- Carries a 21 kg battery, 305 × 240 mm, which is drawn forward out of a driving base for service.
- Datum: base centre, x forward. The tray slides on a steel floor whose front edge is an arc: it ends at x 491 in the middle, 486 at y ±85 and 480 at y ±120.
- Battery centre at x 215; its M5 screws at x 54.5 and 375.5, y ±100.
- Side walls at y ±132. From them 10 mm pins reach in to y ±124 at x 90 and 385, their undersides 6.5 mm above the floor.
- Rear stop at x 44. M5 screw heads, 8.5 mm across, at (440, ±126) must end the travel after about 305 mm.
- A scanner's foot covers x 395 to 455, y −78 to −42. The scanner comes off with its foot, and the front skirt too, before the battery is drawn.
- M6 threads in the floor at (406, ±108) lock it.
- 200 a year.

Drawn out 305 mm, the tray has its window over the middle of the floor's edge and bears on its side strips, which the floor carries to x 486 at most. The battery's centre hangs 34 mm beyond that, so the tray must be held down at the back. I give it ears, 262 mm wide overall, from x 44 to 130. Further forward it is only 240 mm wide and passes between the two stop screws. The ears meet the screws after 305 mm, and by then they lie under the front pins. With the tray's own 2.1 kg, whose centre hangs 41 mm out, those hold 9.81 × (21 × 34 + 2.1 × 41) / 101 = 78 N.

The plate is 6 mm S235, laser-cut and zinc plated. That thickness takes the battery's M5 threads directly and leaves 0.5 mm under the pins. A 250 × 170 mm window under the battery saves 2 kg. A 30 × 170 mm notch in the front clears the scanner's foot, and 8 mm radii on the rear corners help the tray in between the walls.

CAD program (CadQuery, mm):

```python
"""Battery tray. It slides in between two webs and under their keepers; the notch clears the scanner's stand."""

import cadquery as cq

CLEAR = {2: 2.4, 3: 3.4, 4: 4.5, 5: 5.5, 6: 6.6, 8: 9}
WEB_T = 8
WEB_Y = 136
TRAY_FROM, TRAY_TO, TRAY_W, TRAY_T, TRAY_NOTCH, TRAY_WINDOW = 44, 420, 2 * WEB_Y - WEB_T - 2, 6, (30, 170), (250, 170)
BATTERY_X, BATTERY_W, TRAY_EARS = 215, 240, 130
TRAY_SCREWS = [(406, -108), (406, 108)]
BASE_UNITS = {
    "Battery": ((305, BATTERY_W, 144, 5, 2), [(BATTERY_X, 0, 0)]),
    "Wheel drive": ((120, 76, 36, 4, 1), [(-125, -80, 0), (-125, 80, 0)]),
    "Contactor": ((44, 44, 58, 4, 1), [(-175, 0, 90), (-125, 0, 90), (-75, 0, 90)]),  # one for the charge pads, two in series for the wheels
    "Navigation controller": ((140, 110, 45, 4, 1), [(-259, -38, 90)]),
    "Safety controller": ((80, 72, 45, 4, 1), [(-259, 86, 0)]),
    "Converter": ((96, 38, 30, 4, 1), [(-338, -60, 90)]),
    "Fuse holder": ((56, 28, 28, 4, 1), [(-374, -60, 90)]),
    "Distribution block": ((40, 112, 30, 4, 1), [(-353, 66, 0)]),
}
EAR = 14


def grid(dx, dy):
    return [(x, y) for x in sorted({-dx / 2, dx / 2}) for y in sorted({-dy / 2, dy / 2})]


HALVES = (cq.Location(), cq.Location((0, 0, 0), (0, 0, 1), 180))


def ear_holes(length, width, height, m, count):
    return grid(length + EAR + 2, (count - 1) * (width - 40))


def tray_units(which):
    return [name for name in BASE_UNITS if (name == "Battery") == (which == "Battery")]


def tray_taps(which):
    """Place and thread of each tapped hole in a tray. Only the battery's is made here; the other units stand on a second tray, turned about in the base's rear."""
    half = HALVES[which != "Battery"]
    taps = []
    for size, places in map(BASE_UNITS.get, tray_units(which)):
        for x, y, turn in places:
            unit = half * cq.Location((x, y, 0), (0, 0, 1), turn)
            for hx, hy in ear_holes(*size):
                px, py, _ = (unit * cq.Location((hx, hy, 0))).toTuple()[0]
                taps.append((px, py, size[3]))
    return taps


which = "Battery"

flat = (True, True, False)
tray = (
    cq.Workplane("XY", origin=((TRAY_FROM + TRAY_TO) / 2, 0, 0))
    .box(TRAY_TO - TRAY_FROM, TRAY_W, TRAY_T, centered=flat)
    .cut(cq.Workplane("XY", origin=(TRAY_TO - TRAY_NOTCH[0] / 2, 0, 0)).box(*TRAY_NOTCH, TRAY_T, centered=flat))
)
if which == "Battery":
    tray = tray.cut(cq.Workplane("XY", origin=(BATTERY_X, 0, 0)).box(*TRAY_WINDOW, TRAY_T, centered=flat))
    # only its ears have the full width
    tray = tray.cut(
        cq.Workplane("XY", origin=(TRAY_EARS, 0, 0))
        .pushPoints(grid(0, TRAY_W))
        .box(TRAY_TO, TRAY_W - BATTERY_W, TRAY_T, centered=(False, True, False))
    )
tray = tray.edges("|Z and (not <X)").fillet(2)
tray = tray.edges("|Z and <X").fillet(8)

tray = tray.faces(">Z").workplane(origin=(0, 0, 0)).pushPoints(TRAY_SCREWS).hole(CLEAR[6])
for x, y, m in tray_taps(which):
    tray = tray.faces(">Z").workplane(origin=(0, 0, 0)).pushPoints([(x, y)]).hole(m)

result = tray
```
